- Carries a drone's flight controller on four rubber dampers, between two beams of the pod.
- Datum: the middle of the deck.
- The beams are 15 mm wide, centred 60 mm each side. Their tops are level and have M3 threads 14 mm fore and aft of the middle.
- The dampers sit 35 mm each side and 14 mm fore and aft. Each has a 6.4 mm neck, made to snap into a 2 mm plate, and a stiffness of 0.4 N/mm.
- Controller and its tray weigh about 55 g, so under 2 N at 3 g.
- The rotors shake the airframe at 73 Hz in hover.
- Dry, under a cover.
- 40 a year.

Under 2 N over a clear span of 105 mm asks for little strength. The dampers' necks settle the thickness at 2 mm. Phenolic laminate is light and stiff at that gauge, and the router cuts outline and holes in one setting.

The deck is 133 × 43 mm. That rests it on nearly the whole width of both beams and leaves 6.5 mm from screw centre to end. The four screw holes are 3.4 mm and the damper holes 6.4 mm.

A slot of 54 × 26 mm lightens the middle and stays about 9 mm clear of the damper holes.

With four dampers the controller floats at √(1,600 N/m / 0.055 kg) / 2π = 27 Hz. That is well below the 73 Hz of hover, so little of the rotors' shaking reaches its sensors.

The part in OpenSCAD (millimetres):

```openscad
// Equipment deck.

$fn = 96;

THIN = 2;
CLEAR_3 = 3.4;
MOUNT_X = 60;
DECK = [133, 43];
DECK_R = 5;
DAMPERS = [70, 28];
DAMPER_NECK = 6.4;
SLOT = [54, 26];
eps = 0.01;

module corners(width, length) {
    for (x = [-width / 2, width / 2], y = [-length / 2, length / 2])
        translate([x, y]) children();
}

module rounded_rectangle(size, r) {
    offset(r) square([size[0] - 2 * r, size[1] - 2 * r], center = true);
}

module slot(size) {
    hull()
        for (side = [-1, 1])
            translate([side * (size[0] - size[1]) / 2, 0]) circle(d = size[1]);
}

module holed_face(size, holes, d) {
    difference() {
        rounded_rectangle(size, DECK_R);
        corners(holes[0], holes[1]) circle(d = d);
    }
}

module equipment_deck_face() {
    difference() {
        holed_face(DECK, DAMPERS, DAMPER_NECK);
        slot(SLOT);
        corners(2 * MOUNT_X, DAMPERS[1]) circle(d = CLEAR_3);
    }
}

linear_extrude(THIN) equipment_deck_face();
```
